Each pole of a 400 V, 1250 A switch has a rotor that carries eight contact blades. Design one half; two identical halves close on a plane through the axis. We use 4,800 halves a year.

Axial sizes count from the pole's middle. Each half holds four blades, 4 mm thick and 110 mm long, with inner faces at ±4 and ±18 mm. They are 12 mm wide, with a 14 mm radius boss on the axis, and need 0.5 mm of sideways travel. Springs 14 mm across sit between them, and insulating cups 15.8 mm across end at ±32.8 mm.

The housing's 52.5 mm bore runs from 35.3 to 40 mm. A steel dog, 44 x 17.7 x 4 mm, drives the first rotor there; each rotor drives the next, 80 mm further on. The last rotor's dog turns in a 44.4 mm bore, 5.2 mm deep, in the end cover. The torque is 16 N m.

The rotor swings 48° beside the arcs. Rubber buffers, 12 mm square, stop it at 37 mm radius and 29 mm along, with their faces 7 mm from the joint plane.

Insulation, bearing and coupling have to come from one moulding that works beside an arc. Glass-filled polyester does not melt there, and compression moulding suits 4,800 a year.

The joint runs between the blades, so their slots open toward it and need no slides. Each slot is 5.1 mm wide, which lets a blade move sideways, and a round pocket holds its boss.

Closed, two halves form a 52 mm journal with a socket at one end and a dog, 44 x 18 mm, at the other, so rotors couple directly. The steel dog's flats reach 20 mm out. Their pressure on the first socket grows from the axis outward, to 1.5 x 16,000 / (4 x 20²) = 15 MPa at their ends. The socket's draft narrows it there, so a new one bears at the ends first, with more than that until it has bedded in.

Ears 7 mm thick meet the buffers. Cells from outside save material and leave walls of about 2 to 2.5 mm. The drum's flats lean 3.5°, so the mould can shut round the slots.

Each half has two screw holes and two pilot holes, placed so that they meet when one half is turned round. One mould therefore makes both.

CAD program (FreeCAD, mm):

```python
"""Rotor half. Two like halves close round eight blades and four springs; a dog drives the next pole."""

import FreeCAD as App
import Part
from FreeCAD import Vector
from math import radians, sqrt, tan

BOTH = (1, -1)
DRAFT, PIN_DRAFT = 0.5, 0.75
SHUT_OFF = 3.5
POLE_W = 80
TONGUE_W, TONGUE_PITCH = 8, 14
CONTACT_FACES = (TONGUE_W / 2, TONGUE_PITCH + TONGUE_W / 2)
BLADE_FOLLOW = 0.5
BLADE_L = 110
BLADE_W = 24
BLADE_T = 4
BLADE_BOSS = 28
ROTOR_R, ROTOR_W, JOURNAL, ROTOR_FLOAT = 30, 70, 52, 0.3
DOG_L = 44
DOG_W = 18
DOG_H = 4.7
CELL_W, CELL_L, CELL_FLOOR, CELL_ROWS, CELL_COLUMNS = 8, 11, 16.5, 10.5, 13  # coring of the rotor
RIM_CELL, RIM_CELL_FLOOR, CELL_PIN, CELL_PIN_AT = (21.5, 26), 14.5, 2, 20.5  # its shallow outer rows, and the holes where its ribs cross
CONTACT_SPRING = {"wire": 1.5, "outer": 14, "active_coils": 2, "free_length": 15.5, "fitted_length": TONGUE_PITCH - BLADE_T}  # 73 N, between two pairs
OUTER_SPRING = {"wire": 1.8, "outer": 14, "active_coils": 2, "free_length": 14, "fitted_length": 10}  # 118 N, behind both
CUP_D, CUP_H, CUP_T = 15.8, 9, 0.8  # 12 of creepage from the live parts to the drive dog
GATE_ROOM, GATE_ROOM_L = 0.8, 2  # round a cup's rim in the rotor, where the gate leaves its vestige
CUP_AT = CONTACT_FACES[1] + BLADE_T + OUTER_SPRING["fitted_length"] + CUP_T
EAR_R = 43
EAR_T = 7
BUFFER_W = 12


def row(count, pitch):
    return [(k - (count - 1) / 2) * pitch for k in range(count)]


def oblong(x, y0, y1, z0, z1, radius=0):
    """A rectangular wire across the x axis, with its corners rounded if there is a radius."""
    if not radius:
        return Part.makePolygon([Vector(x, y0, z0), Vector(x, y1, z0), Vector(x, y1, z1), Vector(x, y0, z1), Vector(x, y0, z0)])
    r, k = radius, radius * (1 - sqrt(0.5))
    corners = [
        (Vector(x, y0, z0 + r), Vector(x, y0 + k, z0 + k), Vector(x, y0 + r, z0)),
        (Vector(x, y1 - r, z0), Vector(x, y1 - k, z0 + k), Vector(x, y1, z0 + r)),
        (Vector(x, y1, z1 - r), Vector(x, y1 - k, z1 - k), Vector(x, y1 - r, z1)),
        (Vector(x, y0 + r, z1), Vector(x, y0 + k, z1 - k), Vector(x, y0, z1 - r)),
    ]
    edges = []
    for i, corner in enumerate(corners):
        edges.append(Part.Arc(*corner).toShape())
        edges.append(Part.LineSegment(corner[2], corners[(i + 1) % 4][0]).toShape())
    return Part.Wire(edges)


def drafted(y0, y1, z0, z1, start, end, radius=0):
    """An oblong drawn out along x; it narrows toward end."""
    y0, y1 = sorted((y0, y1))
    z0, z1 = sorted((z0, z1))
    inset = abs(end - start) * tan(radians(DRAFT))
    wide = oblong(start, y0, y1, z0, z1, radius)
    narrow = oblong(end, y0 + inset, y1 - inset, z0 + inset, z1 - inset, radius - inset if radius else 0)
    return Part.makeLoft([wide, narrow], True, True)


def pins(diameter, places, start, end, draft):
    length = abs(end - start)
    tip = diameter / 2 - length * tan(radians(draft))
    return [Part.makeCone(diameter / 2, tip, length, Vector(start, y, z), Vector(end - start, 0, 0)) for y, z in places]


ROTOR_SCREWS = [(s * 1.5 * CELL_ROWS, s * (ROTOR_W / 2 - 5)) for s in BOTH]


def blade_outline(play=0):
    def below(point):
        return Vector(point.x, -point.y, 0)

    side, tip, boss = BLADE_W / 2 + play, BLADE_L / 2, BLADE_BOSS / 2 + play
    # centre of the fillet between the blade's side and its boss
    x = BLADE_W / 2 + 5
    y = sqrt((BLADE_BOSS / 2 + 5) ** 2 - x ** 2)
    centre = Vector(x, y, 0)
    on_side = Vector(side, y, 0)
    on_boss = centre * (boss / centre.Length)
    middle = centre + ((on_side - centre) + (on_boss - centre)).normalize() * (5 - play)
    k = 8 * (1 - sqrt(0.5))
    corner = Vector(side - 8, tip, 0), Vector(side - k, tip - k, 0), Vector(side, tip - 8, 0)
    edges = [
        Part.Arc(*corner).toShape(),
        Part.LineSegment(corner[2], on_side).toShape(),
        Part.Arc(on_side, middle, on_boss).toShape(),
        Part.Arc(on_boss, Vector(boss, 0, 0), below(on_boss)).toShape(),  # locates it in the rotor
        Part.Arc(below(on_boss), below(middle), below(on_side)).toShape(),
        Part.LineSegment(below(on_side), below(corner[2])).toShape(),
        Part.Arc(below(corner[2]), below(corner[1]), below(corner[0])).toShape(),
        Part.LineSegment(below(corner[0]), Vector(8 - side, -tip, 0)).toShape(),
    ]
    edges += [e.rotated(Vector(0, 0, 0), Vector(0, 0, 1), 180) for e in edges]
    return Part.Face(Part.Wire(edges))


def half_round(radius, start, end, width=None):
    """Half a cylinder about z on the +x side, with draft on its flat faces."""
    half = width / 2 if width else radius + 1
    cylinder = Part.makeCylinder(radius, 2 * POLE_W, Vector(0, 0, -POLE_W))
    cylinder = cylinder.rotated(Vector(0, 0, 0), Vector(0, 0, 1), 180)
    return drafted(-half, half, start, end, 0, radius + 1).common(cylinder)


def blade_slots():
    """They follow a blade's outline with 0.1 of play; open blades rest on the lands between them."""
    outline = blade_outline(0.1).translated(Vector(0, 0, -POLE_W / 2)).extrude(Vector(0, 0, POLE_W))
    return [drafted(-BLADE_L, BLADE_L, s * (face - BLADE_FOLLOW), s * (face + BLADE_T + 0.6), 0, BLADE_BOSS).common(outline)
            for face in CONTACT_FACES for s in BOTH]


def rotor_drum():
    """Its flats give it draft at the joint, and let the mould shut round the blades' slots."""
    lean, flat = ROTOR_R * tan(radians(SHUT_OFF)), ROTOR_R - 0.5
    points = [(0, -flat), (ROTOR_R, lean - flat), (ROTOR_R, flat - lean), (0, flat), (0, -flat)]
    profile = Part.Face(Part.makePolygon([Vector(x, y, -ROTOR_W) for x, y in points]))
    return half_round(ROTOR_R, -ROTOR_W / 2, ROTOR_W / 2).common(profile.extrude(Vector(0, 0, 2 * ROTOR_W)))


def socket_end():
    """The journal's end round the dog's socket; the core forms it, so its draft runs toward the joint."""
    def level(x):
        return POLE_W / 2 - ROTOR_FLOAT + (x - JOURNAL / 2) * tan(radians(DRAFT))

    top = POLE_W / 2 + 5
    points = [(-1, level(-1)), (JOURNAL, level(JOURNAL)), (JOURNAL, top), (-1, top), (-1, level(-1))]
    profile = Part.Face(Part.makePolygon([Vector(x, -JOURNAL, z) for x, z in points]))
    return profile.extrude(Vector(0, 2 * JOURNAL, 0))


end, half, (inner, outer) = POLE_W / 2, ROTOR_W / 2, CONTACT_FACES

rotor = rotor_drum()
bodies = [drafted(s * (ROTOR_R - 2), s * EAR_R, half - BUFFER_W, half, 0, EAR_T) for s in BOTH]  # ears for the buffers
bodies.append(half_round(JOURNAL / 2, 0, end + 1).cut(socket_end()))
bodies.append(half_round(JOURNAL / 2 + 2.5, ROTOR_FLOAT - end, 0))
bodies.append(half_round(DOG_L / 2, -end - DOG_H, 0, DOG_W))
for body in bodies:
    rotor = rotor.fuse(body).removeSplitter()

tools = [half_round(DOG_L / 2 + 0.1, half, end + 1, DOG_W + 0.2)]
tools += [half_round(CONTACT_SPRING["outer"] / 2 + 0.3, s * inner, s * outer) for s in BOTH]
tools += [half_round(CUP_D / 2 + 0.3, s * outer, s * (CUP_AT + 0.05)) for s in BOTH]
tools += [half_round(CUP_D / 2 + GATE_ROOM, s * outer, s * (CUP_AT - CUP_H + GATE_ROOM_L)) for s in BOTH]
tools += blade_slots()
for z in row(4, CELL_COLUMNS):
    ends = z - CELL_L / 2, z + CELL_L / 2
    tools += [drafted(y - CELL_W / 2, y + CELL_W / 2, *ends, ROTOR_R, CELL_FLOOR, 3) for y in row(4, CELL_ROWS)]
    tools += [drafted(s * RIM_CELL[0], s * RIM_CELL[1], *ends, ROTOR_R, RIM_CELL_FLOOR, 2) for s in BOTH]
tools += pins(CELL_PIN, [(s * CELL_PIN_AT, z) for s in BOTH for z in row(3, CELL_COLUMNS)], ROTOR_R, CELL_FLOOR, DRAFT)
tools += pins(6.2, [(a * y, z) for y, z in ROTOR_SCREWS for a in BOTH], ROTOR_R, CELL_FLOOR, PIN_DRAFT)
tools += pins(3.5, ROTOR_SCREWS, CELL_FLOOR, 0, PIN_DRAFT)
tools += pins(2.45, [(-y, z) for y, z in ROTOR_SCREWS], 0, 10, PIN_DRAFT)
for tool in tools:
    rotor = rotor.cut(tool)

result = rotor.removeSplitter()
Part.show(result)
```
